This spring presses a copper wire of 0.5 to 10 mm² on the upright lip of a 6.8 mm wide current bar, in a terminal for indoor cabinets. Measured from the lip's top inner edge, it rests on the bar's opposite wall, which is flat from 5.5 to 8.2 mm below, 11.8 to 11.4 mm away and leans 10°; it passes round a 2.8 mm post 10.5 mm away and 6.3 mm above, a backing leaf with a loop of 2.5 mm outside radius nests in it, and the room is 7.2 mm wide, 13.9 mm from the lip and 9 mm above it. It must press on the lip with no wire in, open 4.2 mm under a 5.5 × 0.8 mm screwdriver pushed in from above, and hold a 10 mm² wire against 90 N without retightening; at 44 a block, 880,000 are needed a year.

The wire must stay pressed for years without retightening, so the clamp is a hairpin of hard stainless 301 strip, blanked and then formed on slides.

The strip is 0.4 mm thick. On 10 mm² wire its stress is estimated at up to 1,230 MPa, against 1,350 for the strip; at the same opening 0.5 mm strip would be stressed about 25% higher, near 1,540. The margin is small and needs samples.

The loop's 2.5 mm inside radius fits the backing leaf. From the loop down, the heel narrows from 6.8 to 2.4 mm, because the bending falls off toward its end. The leg is formed 6° further out than it sits, which gives the preload.

The leg keeps its full 6.8 mm width to the biting edge. A 4 mm wire pushes it back to roughly 15° from the wire, too flat to bite, so the tip is kinked by 25° and still meets the wire at about 40°. Pulling the wire then drives the edge in. The kink's inside radius is 1.6 mm, four thicknesses, to avoid cracks.

The part in OpenSCAD (millimetres):

```openscad
// Clamp spring, drawn as fitted with no wire in; before fitting, its leg stands 6 degrees further out.
// The top inner edge of the bar's lip is at y = 13.5, z = 3.5.

$fn = 96;

BAR_T = 2;
WALL_AT = 0.3;
WALL_LEAN = 10;
SPRING_T = 0.4;
SPRING_W = 6.8;
SPRING_END_W = 2.4;
LOOP_R = 2.9;
LOOP_H = 8.9;
HEEL_DOWN = 4.4;
LEG_ANGLE = 36.5;
LEG_L = 12.3;
KINK = 25;
KINK_R = 1.6;
TIP_L = 1.5;

radius = LOOP_R - SPRING_T / 2;  // middle radius of the loop
bend_r = KINK_R + SPRING_T / 2;  // middle radius of the kink
run = LOOP_H + HEEL_DOWN;
leg_turn = LEG_ANGLE - WALL_LEAN;

function turn(p, a) = [p.x * cos(a) - p.y * sin(a), p.x * sin(a) + p.y * cos(a)];
function arc(centre, r, from, to, steps) =
    [for (i = [0 : steps]) let (a = from + (to - from) * i / steps) centre + r * [cos(a), sin(a)]];
function reversed(points) = [for (i = [len(points) - 1 : -1 : 0]) points[i]];

// The kinked end of the leg, s outward of its middle line, with the leg upright
function leg_end(s) = concat(
    arc([radius + bend_r, -LEG_L + bend_r * tan(KINK / 2)], bend_r - s, 180, 180 + KINK, $fn / 8),
    [[radius, -LEG_L] + turn([s, -TIP_L], KINK)]
);

// One skin of the spring from heel to tip, s outward of its middle line, seen from the side
function skin(s) = concat(
    [[-radius - s, -run]],
    arc([0, 0], radius + s, 180, leg_turn, $fn / 2),
    [for (p = leg_end(s)) turn(p, leg_turn)]
);

// The trough's inner wall, on which the springs' heels lie
module on_wall() {
    translate([0, WALL_AT, 0]) rotate([WALL_LEAN, 0, 0]) children();
}

module strip() {
    rotate([90, 0, 90])
        linear_extrude(SPRING_W, center = true)
            polygon(concat(skin(SPRING_T / 2), reversed(skin(-SPRING_T / 2))));
}

// tapers spread the bending
module heel_taper() {
    translate([0, -radius, 0])
        rotate([90, 0, 0])
            linear_extrude(2 * SPRING_T, center = true)
                for (side = [0, 1])
                    mirror([side, 0])
                        polygon([
                            [SPRING_W / 2, 0],
                            [SPRING_END_W / 2, -run],
                            [SPRING_END_W / 2, -run - 1],
                            [SPRING_W, -run - 1]
                        ]);
}

on_wall()
    translate([0, BAR_T / 2 + LOOP_R, LOOP_H])
        difference() {
            strip();
            heel_taper();
        }
```
